Behind a rover, a beam with the two rear legs rocks on a fixed axle, and a link above it holds the legs upright. The link's middle pin needs a fixed anchor on the axle, and the beam needs its stops.

Datum: the axle's centre line and the shoulder on which the anchor sits.
- The shoulder is 60 mm across, with a 35 mm journal and a 1 mm fillet at its root. It offers six M5 threads and four 6 mm dowels, all on a 48 mm circle.
- A thrust ring runs on the anchor's outer face, 30 mm from the shoulder.
- The link's pin is a 10 mm shoulder screw, 25 mm long with a 13 mm M8 thread, 36 mm above the axis. It needs 11.5 mm free under its head.
- The beam is 24 mm high, passes 11.5 mm in front of the outer face (4.5 mm within 38 mm of the axle's centre line, where its hub is thicker), and must stop at 30° either way.
- Link force: up to 14.5 kN, or 454 N m about the axle.
- Outdoor use, two a year.

I mill this from a block of 7075-T6: it is 30 mm thick, and its bore, stops and link seat must agree, so they are made in one set-up.

The bore is 35 mm, with a 1 mm chamfer that clears the journal's fillet. Six M5 heads sink 5 mm, so the thrust ring runs on a clear face. The four dowels take the moment, 454 / (4 × 0.024) = 4.7 kN each. They share it evenly only if their holes match, so these are drilled and reamed through post and axle screwed together, and the two stay a pair.

The link's screw sits in a 10 mm seat, 13.5 mm deep, which leaves exactly the 11.5 mm under its head. Its M8 thread is cut in the post itself. A nut behind would foul the axle, whose 60 mm body comes within 6 mm of the screw's axis.

For the stops, two bores take 8 mm hardened pins, 17 mm deep, 19.7 mm to each side and 29.9 mm below the axis. There a beam 24 mm high touches at 30°. Above the axle the outline tapers toward the link's pin.

The part in CadQuery (millimetres):

```python
"""Rear link post."""

import math
import cadquery as cq

CLEAR = {2: 2.4, 2.5: 2.9, 3: 3.4, 4: 4.5, 5: 5.5, 6: 6.6, 8: 9}  # clearance holes, ISO 273 medium
LINK_UP = 36
BEAM_H = 24
BOGIE_SWING = 30
LINK_ROOM = 11.5
SHOULDER_D = 10
SHOULDER_THREAD = 8
LINK_SCREW_L = 25
LINK_SEAT = LINK_SCREW_L - LINK_ROOM
JOURNAL_FILLET = 1
REAR_PIVOT_BUSH = (35, 39, 16, 47)
STOP_D = 8
STOP_IN = 17
STOP_OUT = 32
DOWEL_D = 6
POST_W = 68
POST_T = 30
POST_PCD = 48
STOP_BORE = STOP_D + 0.1  # the stop pins are set in retaining compound


def sin(degrees):
    return math.sin(math.radians(degrees))


def cos(degrees):
    return math.cos(math.radians(degrees))


STOP_PINS = [(side * (STOP_OUT * cos(BOGIE_SWING) - (BEAM_H + STOP_D) / 2 * sin(BOGIE_SWING)), -STOP_OUT * sin(BOGIE_SWING) - (BEAM_H + STOP_D) / 2 * cos(BOGIE_SWING)) for side in (-1, 1)]


def make_link_post():
    half = [(POST_W / 2, STOP_PINS[1][1] - 9), (POST_W / 2, POST_PCD / 2 - 4.5), (9, LINK_UP + 10)]
    post = (
        cq.Workplane("XY")
        .polyline(half + [(-x, y) for x, y in half[::-1]])
        .close()
        .extrude(POST_T)
        .edges("|Z")
        .fillet(7)
    )
    # journal bore, relieved at the bottom
    post = (
        post.faces(">Z")
        .workplane(origin=(0, 0, 0))
        .hole(REAR_PIVOT_BUSH[0])
        .faces("<Z")
        .edges("%CIRCLE")
        .edges(cq.selectors.RadiusNthSelector(-1))
        .chamfer(JOURNAL_FILLET)
    )
    return (
        post.faces(">Z")
        .workplane(origin=(0, 0, 0))
        # four dowels between six screws
        .polarArray(POST_PCD / 2, 0, 360, 6)
        .cboreHole(CLEAR[5], 9.5, 5)
        .rarray(POST_PCD * cos(30), POST_PCD * sin(30), 2, 2)
        .hole(DOWEL_D)
        .pushPoints(STOP_PINS)
        .hole(STOP_BORE, STOP_IN)
        # the bored seat for a shoulder screw, and the hole for its thread
        .pushPoints([(0, LINK_UP)])
        .cboreHole(SHOULDER_THREAD, SHOULDER_D, LINK_SEAT)
    )


result = make_link_post()
```
